- The outgoing conductor of a pole-mounted 12 kV fuse cutout is clamped to this part, which takes 100 A from the hinge casting above it.
- Datum: underside of the casting's tongue, on the axis of its M8 bolt; x toward the fuse, z up.
- The tongue is flat from x = −13 to 12 and 36 mm wide at its rear end. Its hole is round, 9 mm.
- Clamp: an M8 bolt along x at z = −28, put in from the fuse side. The conductor bears on a face at x = −19.5.
- The clamp's jaw is 24 mm high. On the +y side it has a tab, 9 mm wide, which passes through the terminal's plane with its inner face 15.5 mm from the bolt's axis.
- Both bolts have 18 mm round heads, 4.5 mm high, and 8 mm square necks, 3 mm long.
- Conductor pull: 150 N backward.
- Yearly need 20,000, for decades outdoors.

The part must lie flat under the tongue and offer the conductor an upright face below it. A copper strip does both, pressed to shape and tinned for its joints.

- **Section:** 36 × 4 mm, as wide as the tongue's end. The pull gives 150 N × 26 mm / 96 mm³ = 41 MPa in the upper leg. At the clamp bolt 96 mm² of copper remain, or about 1 A/mm².
- **Bolt holes:** 9 mm square, to keep the bolts from turning. The 4 mm thickness hides the 3 mm necks, which would not enter the tongue's round hole.
- **Notch:** 3 mm deep and 10 mm high in the +y edge. Without it the jaw's tab would strike the strip, whose edge lies 18 mm from the bolt.
- **Upright:** it is flat for 35 mm between its bends, so the 24 mm jaw lies clear of both.
- **Foot:** the strip turns forward in a lip with 8 mm corners, and a dart is pressed into that bend. The lip leaves 10 mm under the clamp bolt's head, so the bolt can still be drawn out forward.

CAD program (CadQuery, mm):

```python
"""Lower terminal.

The origin lies on the tongue bolt's axis at mid-thickness of the upper leg, 2 mm below the tongue's underside.
"""

from math import cos, radians, sin
import cadquery as cq


def polar(r, angle, start=(0, 0)):
    return start[0] + r * cos(radians(angle)), start[1] + r * sin(radians(angle))


BOLT_SQUARE = 9
TERMINAL_T, TERMINAL_R, TERMINAL_CORNER = 4, 4, 2
UPPER_W = 30
LOWER_W, LOWER_X, LOWER_CLAMP, LOWER_H, LOWER_TIP_R = 36, -17.5, -26, 47, 8
LOWER_PATH = [(12, 0), (LOWER_X, 0), (LOWER_X, -LOWER_H), (5, -LOWER_H)]
DART_R = 2  # nose of the tool that presses a dart into the lower bend
JAW_TAB_W = 9
JAW_PLAY = 0.5


def strip(path, thickness, width, radius):
    """A C-shaped strip bent along a middle line in XZ, with that inside radius."""
    t = thickness / 2
    (x0, z0), (x1, z1), (x2, z2), (x3, z3) = path
    return (
        cq.Workplane("XZ")
        .polyline([
            (x0, z0 + t), (x1 - t, z1 + t), (x2 - t, z2 - t), (x3, z3 - t),
            (x3, z3 + t), (x2 + t, z2 + t), (x1 + t, z1 - t), (x0, z0 - t),
        ])
        .close()
        .extrude(width / 2, both=True)
        .faces(cq.selectors.NearestToPointSelector((x1 + t, 0, (z1 + z2) / 2)))
        .edges("|Y")
        .fillet(radius)
        .faces("<X")
        .edges("|Y")
        .fillet(radius + thickness)
    )


def darted_strip(path=LOWER_PATH, width=LOWER_W):
    middle = TERMINAL_R + TERMINAL_T / 2
    x, z = polar(TERMINAL_R + TERMINAL_T, 225, (LOWER_X + middle, middle - LOWER_H))
    across = cq.Plane(origin=(x, 0, z), xDir=(0, 1, 0), normal=(-1, 0, 1))
    dart = (
        cq.Workplane("XZ")
        .polyline(path)
        .close()
        .extrude(width / 2, both=True)
        .edges("<X and <Z")
        .fillet(middle)
        .intersect(
            cq.Workplane(across).circle(DART_R + TERMINAL_T).extrude(LOWER_W / 2, both=True)
        )
    )
    return (
        strip(path, TERMINAL_T, width, TERMINAL_R)
        .union(dart)
        .cut(cq.Workplane(across).circle(DART_R).extrude(LOWER_W / 2, both=True))
    )


bolt = cq.Workplane("XY").box(BOLT_SQUARE, BOLT_SQUARE, BOLT_SQUARE)

terminal = (
    darted_strip()
    .edges("|Z").edges("<Z").fillet(LOWER_TIP_R)
    .edges("|Z").edges(">X").fillet(TERMINAL_CORNER)
    .cut(bolt)
    .cut(bolt.translate((LOWER_X, 0, LOWER_CLAMP)))
    .cut(  # notch for the jaw's tab
        cq.Workplane("XY")
        .box(TERMINAL_T, LOWER_W - UPPER_W, JAW_TAB_W + 2 * JAW_PLAY)
        .translate((LOWER_X, LOWER_W / 2, LOWER_CLAMP))
    )
)

result = terminal
```
